- Closes the hollow lower jaw of a toy from above, hinges it, and takes the push that opens it.
- Datum: neck axis; x forward, z up.
- Jaw shell: lips out to x = 99; screw bosses at (64, ±14), tops at z = 4.2.
- Hinge: 3 mm steel pins at (15, 6), from |y| = 16 to 24, in hoods with 3.2 mm slots at y = ±20. Hood roofs at z = 19 may serve as stops at 17°.
- Push rod on the axis: 3.6 mm stem. A spring presses up at z = 3, under a screw head at z = 9. Lift 4.1 mm opens the jaw 16°.
- Closing spring, 4.3 mm inside, presses down at x = −11 from z = 6.
- A child may pull the lip down with 30 N.
- Two openings per 1.7 s; 200,000 a year.

The child's pull, not the dance, sizes this piece. 30 N at the lip, 84 mm from the hinge, is 2520 N mm. Two arms run 28 mm behind the hinge. Swung up 17° to the hood roofs they reach back only 25.3 mm, so the roofs stop them with 2520 / (2 × 25.3) = 50 N each.

Each arm is 3 mm thick and about 16 mm deep at the pin, so bending there is about 1250 / 110 = 11 MPa, safe for ABS. The arms continue forward as ribs above and below a 1.8 mm plate, with 0.8 mm coves where they cross it.

The lever in the middle carries only the two springs. It is 7 mm wide, with a slot of 6.8 × 3.9 mm for the stem. Its crown is round, 3 mm in radius, so spring and screw head keep contact as it tips. A small post centres the closing spring.

The piece is moulded with the parting at the plate's top; slides core the 3.15 mm hinge holes.

The model, in CadQuery:

```python
"""Jaw liner. Two deep arms hinge the jaw in the cheeks and run on as ribs. The lever between them carries only the push of the two springs."""

import math
import cadquery as cq

WALL, DRAFT, SKIN_DRAFT = 2.2, 0.6, 0.026  # shells; degrees on ribs and bosses; slope of the skin at a parting
PLAY = 0.2
COVE = 0.8
CLEAR = 2.9
JAW_PIVOT = (15, 6)
JAW_ROWS = [(-13, 0, 13, 13, 18, 2, 2.6), (5, 40, -10, 17, 22, 2, 2.8), (25, 48, -13.5, 20, 25, 2, 2.7), (39, 48, -13, 18, 23, 2, 2.5),
            (55, 45, -11, 14, 19, 2, 2.3), (73, 38, -6, 12, 17, 2, 2.2), (88, 26, 4, 14, 19, 2, 2.1), (99, 0, 18, 18, 23, 2, 2)]
LINER_Z = 4.2
LINER_FRONT = 86
LINER_SCREWS = [(64, 14), (64, -14)]
HINGE_Y = 20
HINGE_T = 3
HINGE_TAIL = (-13, 11)
JAW_PIN = 3
HINGE_ARM = [(HINGE_TAIL[0], 1.2), (17, 1.2), (26, 3.3), (36, -9), (86, -9), (86, 4), (60, 9.4), (48, 12), (34, 17), (14, 17), HINGE_TAIL]
LEVER_W, LEVER_CROWN, LEVER_END = 7, 3, -14  # the jaw's lever on the rod
JAW_SPRING_X = -11
JAW_SPRING_D = 5.0
ROD_STEM = 3.6


def jaw_skin(wall, along=90, around=48, past=3.0):
    """The inner skin of the jaw's lower half, a wall inside its outer face, which runs past the parting.
    A row is x, half width, bottom, parting, top, and fullness above and below (2 is an ellipse)."""
    xs = [r[0] for r in JAW_ROWS]
    middles = cq.Edge.makeSpline([cq.Vector(x, mid, full) for x, _, _, mid, _, _, full in JAW_ROWS], parameters=xs)
    squares = cq.Edge.makeSpline([cq.Vector(x, half ** 2, (mid - low) ** 2) for x, half, low, mid, *_ in JAW_ROWS], parameters=xs)

    def sizes(x):
        m, s = middles.positionAt(x, mode="parameter"), squares.positionAt(x, mode="parameter")
        return m.y, math.sqrt(max(s.y, 0.01)), math.sqrt(max(s.z, 0.01)), m.z

    def point(x, turn):
        mid, half, deep, n = sizes(x)
        c, s = math.cos(turn), math.sin(turn)
        r = (abs(c) ** n + abs(s) ** n) ** (-1 / n)
        c, s = (r * c, r * s) if 0 <= turn <= math.pi else (math.copysign(1, math.pi / 2 - turn), min(turn, math.pi - turn))
        return cq.Vector(x, (half - min(SKIN_DRAFT * deep, half / 4) * s) * c, mid - deep * s)

    def inset(x, turn):
        p = point(x, turn)
        return p + (point(x, turn + 1e-3) - p).cross(point(x + 1e-3, turn) - p).normalized() * wall

    fine = [xs[0] + (xs[-1] - xs[0]) * (1 - math.cos(math.pi * k / 400)) / 2 for k in range(401)]
    fine = [x for x in fine if min(sizes(x)[1:3]) > 1 + wall]
    run = [0]
    for a, b in zip(fine, fine[1:]):
        run.append(run[-1] + math.hypot(b - a, max(abs(u - v) for u, v in zip(sizes(a)[:3], sizes(b)[:3]))))
    sections = []
    for k in range(along + 1):
        s = run[-1] * k / along
        i = max(j for j in range(len(run) - 1) if run[j] <= s)
        x = fine[i] + (fine[i + 1] - fine[i]) * (s - run[i]) / (run[i + 1] - run[i])
        extra = past / math.hypot(sizes(x)[2], past)
        points = [inset(x, (math.pi + 2 * extra) * j / around - extra) for j in range(around + 1)]
        sections.append([cq.Vector(points[around // 2].x, p.y, p.z) for p in points] if k in (0, along) else points)
    return cq.Face.makeSplineApprox(sections, tol=0.06, minDeg=3, maxDeg=3)


def block(x0, x1, y0, y1, z0, z1):
    return cq.Workplane("XY", origin=(x0, y0, z0)).box(x1 - x0, y1 - y0, z1 - z0, centered=False)


def arm_root():
    """The section of a hinge arm where it crosses the liner's plate, with a cove on each face, drawn out along X."""
    half, low, high = HINGE_T / 2 - 0.04, LINER_Z + 0.02, JAW_PIVOT[1] - 0.02
    flank = [(half - 0.03, low - 1), (half, low), (half + 1, low), (half + 1, high), (half, high), (half - 0.03, high + 1)]
    corners = flank + [(-a, b) for a, b in reversed(flank)]
    return (
        cq.Workplane("YZ", origin=(22, HINGE_Y, 0))
        .polyline(corners).close().extrude(90 - 22)
        .edges("|X")
        .edges(cq.selectors.BoxSelector((0, HINGE_Y - 2, low - 0.2), (100, HINGE_Y + 2, high + 0.2)))
        .fillet(COVE)
    )


z, half = JAW_PIVOT[1], LEVER_W / 2

# the hinge arms, widest at the height of the pivot
web = (
    cq.Workplane("XY", origin=((HINGE_TAIL[0] + 90) / 2, HINGE_Y, z))
    .rect(90 - HINGE_TAIL[0], HINGE_T)
    .extrude(16, taper=DRAFT)
    .mirror("XY", (0, 0, z), union=True)
    .union(arm_root())
)
arm = (
    cq.Workplane("XZ", origin=(0, HINGE_Y, 0))
    .polyline(HINGE_ARM).close().extrude(3, both=True)
    .edges("|Y").edges(">Z").fillet(10)
    .intersect(web)
)

# the plate and the arms, trimmed to the room inside the jaw
outside = block(20, 100, -60, 60, -20, z).split(jaw_skin(WALL + PLAY)).solids("<Z")
part = (
    block(22, LINER_FRONT, -50, 50, LINER_Z, z)
    .union(arm)
    .union(arm.mirror("XZ"))
    .cut(outside)
)

# the cross rib between the arms
grow = 5 * math.tan(math.radians(DRAFT))
rib = (
    cq.Workplane("XY", origin=((22 + 23.8) / 2, 0, z))
    .rect(23.8 - 22 + 2 * grow, 2 * HINGE_Y + 2 * grow)
    .extrude(5, taper=DRAFT)
)

# the lever, with its crown, gusset and spring peg
lever = block(LEVER_END, 23, -half, half, LINER_Z, z)
crown = cq.Workplane("XZ", origin=(0, half, z)).circle(LEVER_CROWN).extrude(LEVER_W)
gusset = cq.Workplane("XZ", origin=(0, 0.8, 0)).polyline([(5, z), (22.5, z), (22.5, z + 4)]).close().extrude(1.6)
peg_r = (JAW_SPRING_D - 1.4) / 2
peg = cq.Workplane(obj=cq.Solid.makeCone(peg_r + 2.5 * math.tan(math.radians(5)), peg_r, 2.5, cq.Vector(JAW_SPRING_X, 0, z)))
part = part.union(rib).union(lever).union(crown).union(gusset).union(peg)

# the rod's slot, the hinge holes and the screw holes
slot = block(-3.4, 3.4, -ROD_STEM / 2 - 0.15, ROD_STEM / 2 + 0.15, 0, 12).edges("|Z").fillet(1)
hinge_hole = (
    cq.Workplane("XZ", origin=(JAW_PIVOT[0], HINGE_Y - HINGE_T, JAW_PIVOT[1]))
    .circle((JAW_PIN + 0.15) / 2)
    .extrude(-(60 - HINGE_Y + HINGE_T))
)
screws = cq.Workplane("XY").pushPoints(LINER_SCREWS).circle(CLEAR / 2).extrude(10)
result = part.cut(slot).cut(hinge_hole).cut(hinge_hole.mirror("XZ")).cut(screws)
```
